- Carries a depth camera on a robot's mast and lets the user set its view by hand from 20° to 50° downward, then lock it.
- Datum: the tilt axis, which runs across the robot.
- Mast top: 24 mm wide along the axis, rounded to 12.5 mm radius, with a 4.2 mm hole on the axis for an M4 bolt. On its right side an M3 thread lies 11 mm straight below the axis.
- Camera: 180 × 35 × 25 mm, 0.14 kg, with two M3 threads in its flat underside, 12 mm apart along the tilt axis. M3 × 10 cap screws hold it, and their heads need room above the mast.
- Someone may grab the camera: 20 N at its middle.
- Five a year.

The bracket is a clevis: two cheeks straddle the mast and a shelf joins them. In printed PA12 it is one piece, with no mould for five a year.

The shelf's top is 22 mm above the axis and the shelf is 4 mm thick. That leaves 5.5 mm over the mast's top for screw heads 3 mm high.

One cheek has a curved slot at 11 mm radius, 3.4 mm wide. The lock screw passes through it, and the slot's ends stop the tilt 15° either side of 35°. This cheek's inner face bears on the mast, so the screw clamps it without bending it; the 0.4 mm of play lies at the other cheek.

20 N on the camera's middle, 34.5 mm from the axis, gives 0.69 N m, or 63 N at the lock screw. If the clamp slips, the 4.2 mm thick slot end takes that at 5 MPa.

The model, in CadQuery:

```python
"""Tilt bracket. A clevis over the mast's top, with the camera on its shelf and a locking slot in one cheek."""

import math

import cadquery as cq

CLEAR = {2: 2.2, 2.5: 2.7, 3: 3.2, 4: 4.2}
MAST_W = 24
TILT, TILT_SWEEP, LOCK_RADIUS = 35, 15, 11
CHEEK_R, CHEEK_T, CHEEK_PLAY, SHELF_TOP, SHELF_T = 17, 4, 0.2, 22, 4
CAMERA_SCREWS = [(0, 6), (0, -6)]
NECK_R = 10
SLOT_W = 3.4


def polar(radius, angle):
    """The point at a radius and an angle in degrees about the pivot."""
    return radius * math.cos(math.radians(angle)), radius * math.sin(math.radians(angle))


inside = MAST_W / 2 + CHEEK_PLAY

# the neck's fillets touch the shelf's sides at neck_z and the round cheek at (touch_x, touch_z)
half = MAST_W / 2 + 1
neck_z = math.sqrt((CHEEK_R + NECK_R) ** 2 - (half + NECK_R) ** 2)
touch_x = (half + NECK_R) * CHEEK_R / (CHEEK_R + NECK_R)
touch_z = neck_z * CHEEK_R / (CHEEK_R + NECK_R)

bracket = (
    cq.Workplane("XZ")
    .moveTo(-half, SHELF_TOP)
    .lineTo(half, SHELF_TOP)
    .lineTo(half, neck_z)
    .tangentArcPoint((touch_x, touch_z), relative=False)
    .threePointArc((0, -CHEEK_R), (-touch_x, touch_z))
    .tangentArcPoint((-half, neck_z), relative=False)
    .close()
    .extrude(inside + CHEEK_T, both=True)
    .faces("<Y or >Y")
    .edges()
    .chamfer(0.8)
)

# the slotted cheek bears on the mast
gap = (
    cq.Workplane("XY")
    .box(3 * CHEEK_R, 2 * inside, 3 * CHEEK_R, centered=(True, True, False))
    .translate((0, CHEEK_PLAY, SHELF_TOP - SHELF_T - 3 * CHEEK_R))
)
pivot = cq.Workplane("XZ").circle(CLEAR[4] / 2).extrude(MAST_W, both=True)

middle = TILT - 90
start, end = middle - TILT_SWEEP + 1, middle + TILT_SWEEP - 1
inner, outer = LOCK_RADIUS - SLOT_W / 2, LOCK_RADIUS + SLOT_W / 2
slot = (
    cq.Workplane("XZ")
    .moveTo(*polar(outer, start))
    .threePointArc(polar(outer, middle), polar(outer, end))
    .tangentArcPoint(polar(inner, end), relative=False)
    .threePointArc(polar(inner, middle), polar(inner, start))
    .tangentArcPoint(polar(outer, start), relative=False)
    .close()
    .extrude(MAST_W)
)

screws = (
    cq.Workplane("XY")
    .pushPoints(CAMERA_SCREWS)
    .circle(CLEAR[3] / 2)
    .extrude(SHELF_TOP + 1)
)

result = bracket.cut(gap).cut(pivot).cut(slot).cut(screws)
```
